Closes the worm-wheel drive of a camera head and holds the shaft's inner end. Datum: shaft axis, z inward.

- Flange: face at z = 13, with a pilot 44.96 across and 2.5 high; M2.5 screws at (±23.4, ±8.3).
- Inside: wheel and clutch, 43.4 across, up to z = 31.2; a nut, 27.7 over corners, up to 34.5.
- Bearing 15 x 24 x 5 from z = 35, loaded with up to 700 N. Its outer ring must slide; a spring 0.55 high behind it presses with 80 N.
- The shaft's nose, 13.3 across, comes out to z = 42.5.
- Worm: parallel to x at y = 26, z = 22.5, in a barrel of radius 9 that must reach the wheel. Its carrier is screwed on dry at y = 24 by two M3 12.9 at x = ±6, z = 39.7, tightened to 2.2 N m, and brings 570 N along x. Its lip lies on the case's top, z = 42.5, from y = 17 outward, and runs into the carrier's cheeks at x = ±14 with corners of radius 2.7.
- Pan belt: round the worm's axis, out to radius 12.5, from x = -29.5 to -23.5.
- Sensor board: underside at z = 42.8, M2 screws at (±10.5, -10.7).
- 2,400 a year.

The bearing seat must line up with the flange's pilot, so both are bored in one holding in a block of 6061-T6.

The bores step down with the contents: 45 mm for wheel and clutch, 29 for the nut, 24 for the bearing and 14 for the shaft's nose. The 24 mm seat has no press, so the spring can push the outer ring along and take out the play. Round the wheel the wall is 1.7 mm.

The worm has to reach the teeth, so the side toward it is cut away beyond y = 16.3 up to z = 33.5, which clears the barrel by 0.7 mm. Above the cut a solid pad, 20 mm wide and 9 mm high, comes out to y = 24 and takes the carrier's M3 threads, 7 mm deep. It passes the 570 N on by friction. Left square, the pad's top side edges would foul the round corners under the carrier's lip by 0.13 mm, at x = ±12.1, y = 17, and hold the worm that much too far inward. So both edges have a 1 mm chamfer, which brings them in to x = ±11.0 there; the corners begin at x = ±11.3. The chamfers run out before they reach the sensor board's bosses.

Two bosses, 0.3 mm high, hold the sensor board off the metal. Ears for the M2.5 screws end at z = 22.

The model, in build123d:

```python
"""Gear case."""

import math
from build123d import *

PITCH = {2: 0.4, 2.5: 0.45, 3: 0.5, 4: 0.7}
DRILLED_PAST = 2  # pitches of drilled hole under a blind thread
LEAD_IN = 0.3
ENCODER_BOSS_D = 4.5
ENCODER_BOSS_H = 0.3
ENCODER_THREAD = 5
ENCODER_HOLES = [(-10.5, -10.7), (10.5, -10.7)]
INNER_BEARING = (15, 24, 5)
FLANGE_TOP = 13
EAR_R = 3.5
CASE_X, CASE_Y = 23.4, 8.3  # the screws' ears clear the pan belt
CASE_HOLES = [(i * CASE_X, j * CASE_Y) for i, j in ((1, -1), (1, 1), (-1, 1), (-1, -1))]
INNER_Z = 35
PRELOAD_H = 0.55
CASE_FLOOR = INNER_Z + INNER_BEARING[2] + PRELOAD_H
CASE_R, CASE_BOSS_R, CASE_ROOF, CASE_TOP, EAR_TOP, CASE_THREAD, CASE_STEP_Y, CASE_LIP_D = 24.2, 17.5, 33.5, 42.5, 22, 6, 16.3, 14
WHEEL_ROOM_D, WHEEL_ROOM_Z, NUT_ROOM_D = 45, 31.5, 29
PAD_Y, PAD_W, PAD_R, PAD_THREAD = 24, 20, 2, 7
PAD_CHAMFER = 1  # clears the round corners under the carrier's lip
CARRIER_SCREWS = [(-6, 39.7), (6, 39.7)]
SUBTRACT = Mode.SUBTRACT


def level(z):
    return Plane.XY.offset(z)


def under(z):
    """The plane at z, seen from below, with x and y exchanged."""
    return Plane((0, 0, z), x_dir=(0, 1, 0), z_dir=(0, 0, -1))


def facing(way, origin):
    """The plane through origin that faces along +y (way 1) or -y (way -1)."""
    return Plane(origin, x_dir=(1, 0, 0), z_dir=(0, way, 0))


def swapped(points):
    return [(y, x) for x, y in points]


def corded(circles):
    """The face inside a cord laid anticlockwise round circles (x, y, r); it passes a negative r on the other side."""
    ways = []
    for (x0, y0, r0), (x1, y1, r1) in zip(circles, circles[1:] + circles[:1]):
        ratio = (r0 - r1) / math.hypot(x1 - x0, y1 - y0)
        ways.append(math.atan2(y1 - y0, x1 - x0) - math.acos(ratio if abs(ratio) < 1 - 1e-9 else round(ratio)))
    on = lambda c, a: Vector(c[0] + c[2] * math.cos(a), c[1] + c[2] * math.sin(a))
    edges = []
    for k, circle in enumerate(circles):
        a, b = ways[k - 1], ways[k]
        if circle[2]:
            turn = (b - a) % math.tau if circle[2] > 0 else -((a - b) % math.tau)
            edges.append(Edge.make_three_point_arc(on(circle, a), on(circle, a + turn / 2), on(circle, b)))
        start, end = on(circle, b), on(circles[(k + 1) % len(circles)], b)
        if (end - start).length > 1e-5:
            edges.append(Edge.make_line(start, end))
    return Face(Wire(edges))


def slab(face, z0, z1, mode=Mode.ADD):
    """Extrudes a face of the XY plane from z0 to z1."""
    extrude(Pos(0, 0, z0) * face, amount=z1 - z0, dir=(0, 0, 1), mode=mode)


def drilled(plane, points, d, depth):
    with Locations(plane), Locations(*points):
        Cylinder(d / 2, depth, align=(Align.CENTER, Align.CENTER, Align.MAX), mode=SUBTRACT)


def tapped(plane, points, size, depth):
    """Blind threads, drilled on at the core size."""
    drilled(plane, points, size, depth)
    drilled(plane, points, size - PITCH[size], depth + DRILLED_PAST * PITCH[size])


def led_in(plane, points, d, width=LEAD_IN):
    """A 45 degree chamfer at the mouths of holes."""
    with Locations(plane), Locations(*points):
        Cone(d / 2 - 0.1, d / 2 + width, width + 0.1, align=(Align.CENTER, Align.CENTER, Align.MAX), mode=SUBTRACT)


def along_y(y, screws):
    """The plane that faces +Y at y, and the screws (x, z) in it."""
    return facing(1, (0, y, 0)), [(x, -z) for x, z in screws]


def case_outline(radius, with_ears=False):
    x, y = PAD_W / 2 - PAD_R, PAD_Y - PAD_R
    ears = [(*at, EAR_R) for at in CASE_HOLES if with_ears]
    return corded([(0, 0, radius), *ears[:2], (x, y, PAD_R), (-x, y, PAD_R), *ears[2:]])


def pad_chamfers():
    """The planes of the chamfers on the pad's top side edges, facing out of the metal."""
    x, y = PAD_W / 2 - PAD_R, PAD_Y - PAD_R
    turn = math.atan2(y, x) - math.acos((CASE_BOSS_R - PAD_R) / math.hypot(x, y))  # the way the pad's side faces
    sides = [Vector(side * math.cos(turn), math.sin(turn), 0) for side in (-1, 1)]
    return [Plane(out * (CASE_BOSS_R - PAD_CHAMFER) + Vector(0, 0, CASE_TOP), z_dir=out + Vector(0, 0, 1)) for out in sides]


with BuildPart() as case:
    slab(case_outline(CASE_R), FLANGE_TOP, CASE_ROOF)
    slab(case_outline(CASE_R, with_ears=True), FLANGE_TOP, EAR_TOP)
    with Locations((0, CASE_STEP_Y, 0)):
        Box(4 * CASE_R, CASE_R, CASE_ROOF, align=(Align.CENTER, Align.MIN, Align.MIN), mode=SUBTRACT)
    slab(case_outline(CASE_BOSS_R), CASE_ROOF, CASE_TOP)
    with Locations(*pad_chamfers()):
        Box(2 * CASE_R, 2 * CASE_R, CASE_R, align=(Align.CENTER, Align.CENTER, Align.MIN), mode=SUBTRACT)
    with BuildSketch(level(CASE_TOP)), Locations(*ENCODER_HOLES):
        Circle(ENCODER_BOSS_D / 2)
    extrude(amount=ENCODER_BOSS_H)
    for d, top in ((WHEEL_ROOM_D, WHEEL_ROOM_Z), (NUT_ROOM_D, INNER_Z), (INNER_BEARING[1], CASE_FLOOR), (CASE_LIP_D, CASE_TOP)):
        drilled(level(top), [(0, 0)], d, top)
    led_in(under(FLANGE_TOP), [(0, 0)], WHEEL_ROOM_D)
    led_in(under(INNER_Z), [(0, 0)], INNER_BEARING[1])
    tapped(under(FLANGE_TOP), swapped(CASE_HOLES), 2.5, CASE_THREAD)
    tapped(level(CASE_TOP + ENCODER_BOSS_H), ENCODER_HOLES, 2, ENCODER_THREAD)
    tapped(*along_y(PAD_Y, CARRIER_SCREWS), 3, PAD_THREAD)

result = case.part
```
